Outboard half of the gear case that swings with a robot's right wheel. Datum: wheel axis; u forward, v up, z outboard from the joint with the inner half.

- Inner half: 42 mm round about the axis, extended round the motor. Drilled pegs, 4.2 x 1.2 mm, for ST2.2 screws at (−16, 4.3), (−1.5, −16.4), (22, −8.5).
- Motor: 24.2 mm can, 18.3 across flats that face z, 30.8 long; front at u 9, axis at v 9, shaft rearward. An 8 mm boss on each end; two terminals on the forward end, 8 mm above and below the axis.
- Bush on the same axis: 6 mm across, u −8.3 to −12.3.
- Turning axle: 3 mm, tip at z 6.8, up to 12 N sideways. Its gear ends at z 3.1.
- Pivot pin: 3 mm, at (42, −8.5).
- Coil spring, 8.6 mm inside, 5.8 N, standing at (0, 22.8).

The body leaves room to z 9.8, but only to z 8.6 at the pivot, where blocks hold the pin's ends. Grease inside, floor dust outside. 100,000 a year.

The axle turns directly in this piece, so I mould it in acetal, which makes a good greased bearing without a bush. The bore is 3.15 mm and closed at its outer end, so grease stays in and hair stays out. Its boss reaches in to z 3.2 and leaves the gear 0.1 mm of end play.

The motor is 18.3 mm across its flats, so each half would need more than 9 mm of depth plus a wall. Instead, a window in the 1.6 mm cheek lets the flat stand through. The case is then only 8.5 mm deep.

Two ribs hold the bush, and the rear one backs it against the worm's thrust. Half of an 8.6 mm spigot on top grips the spring. Counterbores round the pegs line up the halves, and the screw heads sink into wells. Everything draws along z, so the mould needs no slide.

The model, in CadQuery:

```python
"""Right outer case."""

import math
import cadquery as cq

SIDES = (1, -1)  # above and below the motor's axis
DRAFT = 0.6
WALL = 2
THIN = 1.6  # wall of the small mouldings
SMALL_CLEAR = 2.4
SMALL_SINK = 4.8
SMALL_SPIGOT = 4.2
SPIGOT_HIGH = 1.2
SPIGOT_PLAY = 0.15
LEAD_IN = 0.4
FLANGE_Z = 22
SEAM_Z = FLANGE_Z + WALL
WHEEL_D = 65
AXLE_Y = 5
AXLE_Z = WHEEL_D / 2
CASE_R = 21
CASE_HALF = 8.5
PIVOT_Y = 47
PIVOT_D = 3
PIVOT = (PIVOT_Y - AXLE_Y, SEAM_Z - AXLE_Z)
WORM_MODULE = 0.6
WORM_PITCH_R = 3
WORM_THREAD = 15
WORM_GAP = 2.2
MOTOR_SHAFT = 10
BUSH_D = 6
BUSH_LONG = 4
WORM_WHEEL_TEETH = 20
AXLE_D = 3
AXLE_BOSS = 3.2
MOTOR_U, MOTOR_V = 9, WORM_PITCH_R + WORM_MODULE * WORM_WHEEL_TEETH / 2
BUSH_U = MOTOR_U - WORM_GAP - WORM_THREAD - 0.05
POD_HALF, POD_END = 13.8, 41.5
CASE_SCREWS = ((-16, 4.3), (-1.5, -16.4), (22, -8.5))
SPRING_D = 10
SPRING_WIRE = 0.7
SPRING_SPIGOT = SPRING_D - 2 * SPRING_WIRE
SPRING_GRIP = 5
WHEEL_MOTOR = (24.2, 18.3, 30.8, 6, 3.5, MOTOR_SHAFT, 8, 2)  # size 280
MOTOR_TAB = 8


def rect(x0, x1, y0, y1):
    return cq.Workplane("XY").moveTo((x0 + x1) / 2, (y0 + y1) / 2).rect(x1 - x0, y1 - y0)


def lug(x, y, r, top):
    """A round end about (x, y), run up to y = top."""
    return (
        cq.Workplane("XY")
        .moveTo(x - r, top)
        .lineTo(x - r, y)
        .threePointArc((x, y - r), (x + r, y))
        .lineTo(x + r, top)
        .close()
    )


def prism(outline, z0, z1, draft=DRAFT):
    """The solid that has this outline at z0 and narrows by the draft toward z1."""
    solid = outline.extrude(abs(z1 - z0), taper=draft)
    return (solid if z1 > z0 else solid.mirror("XY")).translate((0, 0, z0))


def posts(spots, d, z0, z1, draft=DRAFT):
    """Round bosses or pockets, d across at z0."""
    high = abs(z1 - z0)
    start, way = cq.Vector(0, 0, z0), cq.Vector(0, 0, z1 - z0)
    if draft:
        post = cq.Solid.makeCone(d / 2, d / 2 - high * math.tan(math.radians(draft)), high, start, way)
    else:
        post = cq.Solid.makeCylinder(d / 2, high, start, way)
    return cq.Workplane("XY").pushPoints(spots).eachpoint(lambda loc: post.moved(loc))


def holes(spots, d, z0, z1):
    return posts(spots, d, z0, z1, 0)


def rod(x0, x1, d):
    """A bar on the motor's axis."""
    return cq.Workplane("YZ", origin=(x0, MOTOR_V, 0)).circle(d / 2).extrude(x1 - x0)


ORIGIN = [(0, 0)]
BOSS_R = SMALL_SINK / 2 + 1.4


def case_body(z0, z1, draft=DRAFT):
    """Side view of a wheel's gear case: gear chamber, motor pod and pivot lug."""
    u, v = PIVOT
    x, y = CASE_SCREWS[2]
    return (
        posts(ORIGIN, 2 * CASE_R, z0, z1, draft)
        .union(prism(rect(-6, POD_END, MOTOR_V - POD_HALF, MOTOR_V + POD_HALF), z0, z1, draft))
        .union(prism(lug(u, v, 4, v + 5), z0, z1, draft))
        .union(prism(lug(x, y, BOSS_R, 0), z0, z1, draft))
    )


def chamber():
    r, x, y = CASE_R - THIN, MOTOR_U - THIN, MOTOR_V - POD_HALF
    return (
        cq.Workplane("XY")
        .moveTo(x, y)
        .lineTo(x, math.sqrt(r**2 - x**2))
        .threePointArc((-r, 0), (math.sqrt(r**2 - y**2), y))
        .close()
    )


def motor_window():
    return rect(MOTOR_U - 0.1, MOTOR_U + WHEEL_MOTOR[2] + 0.1, MOTOR_V - 10, MOTOR_V + 10)


def spring_spigot(d, long, point):
    """The upper half of a spigot that points along y from the pod."""
    return (
        cq.Workplane("XY", origin=(0, MOTOR_V + POD_HALF, 0))
        .polyline([(0, -0.5), (d / 2, -0.5), (d / 2, long - 2 * point), (d / 2 - point, long), (0, long)])
        .close()
        .revolve(180, (0, 0, 0), (0, -1, 0))
    )


def case_half():
    """What both halves share; the split is at z = 0 and the cheek above it."""
    d, _, long, _, _, _, boss, _ = WHEEL_MOTOR
    cheek, motor_end = CASE_HALF - THIN, MOTOR_U + long + 0.1
    half = (
        case_body(cheek, CASE_HALF, 0)
        .union(case_body(cheek, 0))
        .cut(prism(chamber(), 0, cheek))
        .cut(prism(rect(MOTOR_U - 0.1, motor_end, MOTOR_V - d / 2, MOTOR_V + d / 2), 0, cheek))
        .cut(prism(motor_window(), 0, CASE_HALF))
        .cut(rod(MOTOR_U - THIN - 1, POD_END + 1, boss + 0.1))
    )
    tabs = [(POD_END - 1, MOTOR_V + way * MOTOR_TAB) for way in SIDES]
    half = half.cut(cq.Workplane("XY").pushPoints(tabs).rect(3, 1.6).extrude(1.8))
    # Two ribs hold the bush, and the second backs it
    for u, wide in ((BUSH_U - 0.75, 1.5), (BUSH_U - BUSH_LONG - 0.1, 2.4)):
        half = half.union(prism(cq.Workplane("XY").moveTo(u, MOTOR_V).rect(wide, BUSH_D + 2.8), cheek, 0))
    return (
        half.cut(rod(BUSH_U - BUSH_LONG, BUSH_U + 1, BUSH_D - 0.02))
        .union(spring_spigot(SPRING_SPIGOT, SPRING_GRIP, 1))
        .cut(posts([PIVOT], PIVOT_D + 0.3, 0, CASE_HALF))
    )


def case_boss(u, v, z0, z1):
    """A screw boss in the gear chamber, run out to its wall."""
    boss = prism(lug(0, math.hypot(u, v), BOSS_R, CASE_R - 1), z0, z1)
    return boss.rotate((0, 0, 0), (0, 0, 1), math.degrees(math.atan2(v, u)) - 90)


cheek = CASE_HALF - THIN
bore = AXLE_D + 0.15
case = (
    case_half()
    .union(posts(ORIGIN, 7.2, cheek, AXLE_BOSS))
    .cut(holes(ORIGIN, bore, AXLE_BOSS, cheek + 0.2))
    # Chamfer on the mouth of the bore
    .cut(posts(ORIGIN, bore + 2 * LEAD_IN, AXLE_BOSS, AXLE_BOSS + LEAD_IN + 0.1, 45))
)
for u, v in CASE_SCREWS[:2]:
    case = case.union(case_boss(u, v, cheek, 0))
case = (
    case.cut(posts(CASE_SCREWS, SMALL_SINK, CASE_HALF, SPIGOT_HIGH + THIN))
    .cut(holes(CASE_SCREWS, SMALL_CLEAR, 0, SPIGOT_HIGH + THIN))
    # Counterbores for the spigots of the piece below
    .cut(holes(CASE_SCREWS, SMALL_SPIGOT + SPIGOT_PLAY, 0, SPIGOT_HIGH + 0.1))
)

result = case
```
